- Lid of a drone's foam body, and seat of its battery.
- Datum: centre of the hub; +y to the tail, z up.
- Hub: four posts end at z = 11, with 2 mm screws at x, y = ±21.
- Foam rim: at z = 11; egg-shaped, 103 mm wide, from y = −63.5 to 102.5.
- Battery: 35 x 88 x 26 mm, 122 g, centred at y = 16. It slides out toward +y without tools, and is held by a strap of 16 x 1 mm round it at y = 42.
- Battery socket: 13 x 7 mm, 17 mm deep, upright and glued in at (−1, 76), its top level with the lid's.
- Belly cover: at z = −39 below the foam. It is held from this part by 2 mm screws at (±20,−38) and (±13,53).
- A circuit board fills x ±34, y −30 to 46 at z = −17.
- 20 a year, indoor flight.

The lid is also the part that holds the foam together: the belly cover is screwed to it through the bowl. Four posts, 5.5 mm thick and 50 mm long, reach down for that. They pass the circuit board with more than 4 mm to spare.

Such posts under a thin plate suit powder-printed PA12, which needs no supports and, at 20 a year, no mould. The plate is 1.6 mm thick, and a raised rim 2.5 mm high stiffens it.

Walls 7 mm high stand 0.4 mm off the battery at its sides and front. The rear is left open, so the pack slides out once the strap is slack. Forward, it stops against the front wall and a slotted tongue that rises to z = 33.5.

The strap drops through two slots of 3 x 17.5 mm beside the pack and runs under the plate. The socket is much deeper than the plate, so a collar 7 mm deep below it gives the glue a longer joint.

The part in CadQuery (millimetres):

```python
"""Tray. The body's lid: the battery's cradle, open to the rear, the slotted tongue that it butts against, and the sunk collar for its socket."""

import math
import cadquery as cq

POCKET_PLAY = 0.4  # across a printed pocket for a bought part
HUB_POST = 21
HUB_POST_D = 5.5
SMALL_PILOT = 1.6
SMALL_CLEAR = 2.4
SMALL_SEAT = 4.8
BODY_HALF, BODY_FRONT, BODY_REAR, BODY_WAIST, NOSE_R, TAIL_R = 54, -66, 105, -8, 45, 30  # its outline, which starts to narrow at the waist
BODY_LOW = -39
BODY_TOP = 11
TAPER_Z = -18
BODY_TAPER = 5
TRAY_T = 1.6
TRAY_TOP = BODY_TOP + TRAY_T
TRAY_POSTS = [(20, -38), (-20, -38), (13, 53), (-13, 53)]  # the belly cover is screwed to them, and holds the foam against the tray
BATTERY = (35, 88, 26)
BATTERY_Y = 16
BATTERY_FRONT, CRADLE_T, TONGUE_W, TONGUE_TOP = BATTERY_Y - BATTERY[1] / 2, 1.3, 6, 33.5
STRAP_Y, STRAP_W, STRAP_T = 42, 16, 1
PLUG_AT = (-1, 76)
PLUG = (13, 7)
PLUG_SOCKET_H = 17


def both_sides(half):
    """The corners of a symmetric outline from those of its +x half."""
    return [*half, *((-x, y) for x, y in reversed(half) if x)]


HUB_POSTS = [(x, y) for x in (-HUB_POST, HUB_POST) for y in (-HUB_POST, HUB_POST)]


def body_outline(grown=0):
    """An egg of tangent arcs, so much larger than the body at its widest."""
    nose, tail_y = (BODY_HALF - NOSE_R, BODY_FRONT + NOSE_R), BODY_REAR - TAIL_R
    flank_r = (BODY_HALF ** 2 + (tail_y - BODY_WAIST) ** 2 - TAIL_R ** 2) / (2 * (BODY_HALF - TAIL_R))
    flank = (BODY_HALF - flank_r, BODY_WAIST)
    turn = math.atan2(tail_y - flank[1], -flank[0])

    def on_arc(centre, radius, angle):
        return centre[0] + radius * math.cos(angle), centre[1] + radius * math.sin(angle)

    nose_mid = on_arc(nose, NOSE_R + grown, -math.pi / 4)
    side_mid = on_arc(flank, flank_r + grown, turn / 2)
    side_end = on_arc(flank, flank_r + grown, turn)
    half_width = BODY_HALF + grown
    return (
        cq.Workplane("XY")
        .moveTo(-nose[0], BODY_FRONT - grown)
        .lineTo(nose[0], BODY_FRONT - grown)
        .threePointArc(nose_mid, (half_width, nose[1]))
        .lineTo(half_width, BODY_WAIST)
        .threePointArc(side_mid, side_end)
        .threePointArc((0, BODY_REAR + grown), (-side_end[0], side_end[1]))
        .threePointArc((-side_mid[0], side_mid[1]), (-half_width, BODY_WAIST))
        .lineTo(-half_width, nose[1])
        .threePointArc((-nose_mid[0], nose_mid[1]), (-nose[0], BODY_FRONT - grown))
        .close()
    )


TOP_INSET = (BODY_TOP - TAPER_Z) * math.tan(math.radians(BODY_TAPER))

width, length, _ = BATTERY
front = BATTERY_FRONT - 0.4

lid = body_outline(-TOP_INSET).extrude(TRAY_T).translate((0, 0, BODY_TOP))
posts = cq.Workplane("XY", origin=(0, 0, BODY_LOW)).pushPoints(TRAY_POSTS).circle(HUB_POST_D / 2).extrude(BODY_TOP - BODY_LOW)

# the raised rim
corners = both_sides([(30, front - CRADLE_T), (40, 4), (40, 48), (21, 84), (8, 96)])
top = cq.Workplane("XY", origin=(0, 0, TRAY_TOP))
rim = top.polyline(corners).close().extrude(2.5).edges("|Z").fillet(3)
rim = rim.cut(
    cq.Workplane("XY", origin=(0, 0, TRAY_TOP))
    .polyline(corners).close().offset2D(-1.4)
    .extrude(2.5).edges("|Z").fillet(3 - 1.4)
)

cradle = (
    cq.Workplane("XY", origin=(0, BATTERY_Y, TRAY_TOP))
    .rect(width + 0.8 + 2 * CRADLE_T, length + 0.8 + 2 * CRADLE_T)
    .extrude(7).edges("|Z").fillet(1.1 + CRADLE_T)
)
cradle = cradle.cut(
    cq.Workplane("XY", origin=(0, BATTERY_Y, TRAY_TOP))
    .rect(width + 0.8, length + 0.8)
    .extrude(7).edges("|Z").fillet(1.1)
)

# the battery's way out to the rear, through the cradle's end and the rim
way_out = cq.Workplane("XY", origin=(0, BATTERY_Y, TRAY_TOP)).box(width + 0.8, 100, 7, centered=(True, False, False))

collar = cq.Workplane("XY", origin=(*PLUG_AT, BODY_TOP)).rect(PLUG[0] + 3, PLUG[1] + 3).extrude(-7)

tongue_h = TONGUE_TOP - BODY_TOP - 0.5
tongue = (
    cq.Workplane("XZ", origin=(0, front, 0))
    .center(0, TONGUE_TOP - tongue_h / 2)
    .rect(TONGUE_W, tongue_h)
    .extrude(CRADLE_T).edges("|Y").fillet(0.8)
)
tongue = tongue.cut(
    cq.Workplane("XZ", origin=(0, front, 0))
    .pushPoints([(0, TONGUE_TOP - 2), (0, TONGUE_TOP - 5)])
    .rect(TONGUE_W - 2.4, 1.8)
    .extrude(CRADLE_T)
)

socket = (
    cq.Workplane("XY", origin=(*PLUG_AT, TRAY_TOP))
    .rect(PLUG[0] + POCKET_PLAY, PLUG[1] + POCKET_PLAY)
    .extrude(-PLUG_SOCKET_H)
)
straps = (
    cq.Workplane("XY", origin=(0, 0, BODY_TOP))
    .pushPoints([(side * (width / 2 + STRAP_T / 2 + 0.6), STRAP_Y) for side in (-1, 1)])
    .rect(STRAP_T + 2, STRAP_W + 1.5)
    .extrude(10)
)
screw_holes = cq.Workplane("XY", origin=(0, 0, BODY_TOP)).pushPoints(HUB_POSTS).circle(SMALL_CLEAR / 2).extrude(TRAY_T)
screw_seats = cq.Workplane("XY", origin=(0, 0, TRAY_TOP)).pushPoints(HUB_POSTS).circle(SMALL_SEAT / 2).extrude(8)
pilots = cq.Workplane("XY", origin=(0, 0, BODY_LOW)).pushPoints(TRAY_POSTS).circle(SMALL_PILOT / 2).extrude(5.4)

result = (
    lid.union(posts)
    .union(rim)
    .union(cradle)
    .cut(way_out)
    .union(collar)
    .union(tongue)
    .cut(socket)
    .cut(straps)
    .cut(screw_holes)
    .cut(screw_seats)
    .cut(pilots)
)
```
